On a lifting mast, each of two chains ends at a bracket that stands out from a steel post; that bracket is your part. The post's face is 30 wide with 5 mm corner radii. The chain's axis is 55 out from that face and 5 to one side of its centre line.

From above, the chain's M8 anchor needs 20 mm of thread and room to adjust. From below, on the same axis, sits a rubber buffer with a 10 mm long M8 stud. A slack-chain switch stands on top, 20 wide, with M4 screws 20 and 29 out from the post.

The chain pulls upward with 190 N, or 375 N if the other breaks. If the lift overruns, the rising mast hits the buffer with up to 2,600 N. Quantity: 120 a year.

Both loads push up at the same 55 mm lever. I take them together: 2,600 + 375 = 2,975 N, which bends the root with 164,000 N mm.

A length of 20 x 35 flat bar in S235, set on edge, has a section modulus of 20 x 35² / 6 = 4,080 mm³, so the stress is 40 N/mm². The bar welds straight to the post. Centred on the chain, it ends flush with one side of the post, where the weld fills the groove that the corner's radius leaves.

The studs settle the height. One M8 thread runs right through and takes both: 20 from above and 10 from below leave 5 mm between them in a 35 mm bar. The arm is 67 long, which leaves 8 mm of steel beyond the thread.

The switch gets two M4 threads, 8 deep, in the top. Sawing and tapping are all it needs. The threads are cut after welding and masked for the coating.

The model, in build123d:

```python
"""Anchor arm. One thread takes the chain's anchor from above and a buffer from below; the slack-chain switch stands on it.
x = 0 is the post's face, y = 0 the chain's axis, 5 beside the face's centre line, and z = 0 the arm's underside"""

from build123d import *

Z = Vector(0, 0, 1)
CUT = Mode.SUBTRACT
ON_BASE = (Align.CENTER, Align.CENTER, Align.MIN)
PITCH = {3: 0.5, 4: 0.7, 5: 0.8, 6: 1, 8: 1.25}
AXLE_AT = (21, 1000)
CHAIN_R = 32
CHAIN_FRONT = AXLE_AT[0] - CHAIN_R
POST = (50, 30, 2.5)
POST_X = -91
POST_REAR = POST_X + POST[0] / 2
ARM = (35, 20, 67)
SLACK_SCREWS = (20, 29)


def brick(x, y, z, mode=Mode.ADD):
    """A block between two limits on each axis."""
    with Locations([tuple(sum(pair) / 2 for pair in (x, y, z))]):
        Box(*(abs(b - a) for a, b in (x, y, z)), mode=mode)


def across(size, middle=0):
    return middle - size / 2, middle + size / 2


def pegs(d, points, way, length, mode=Mode.ADD):
    with Locations([Plane(p, z_dir=way) for p in points]):
        Cylinder(d / 2, length, align=ON_BASE, mode=mode)


def holes(d, points, way, depth):
    pegs(d, points, way, depth, CUT)


def tapped(m, points, way, depth):
    """Blind threads, with the tap drill three pitches deeper."""
    holes(m, points, way, depth)
    holes(m - PITCH[m], points, way, depth + 3 * PITCH[m])


ARM_HOLE = CHAIN_FRONT - POST_REAR

with BuildPart() as arm:
    brick((0, ARM[2]), across(ARM[1]), (0, ARM[0]))
    holes(8, [(ARM_HOLE, 0, 0)], Z, ARM[0])
    tapped(4, [(x, 0, ARM[0]) for x in SLACK_SCREWS], -Z, 8)

result = arm.part
```
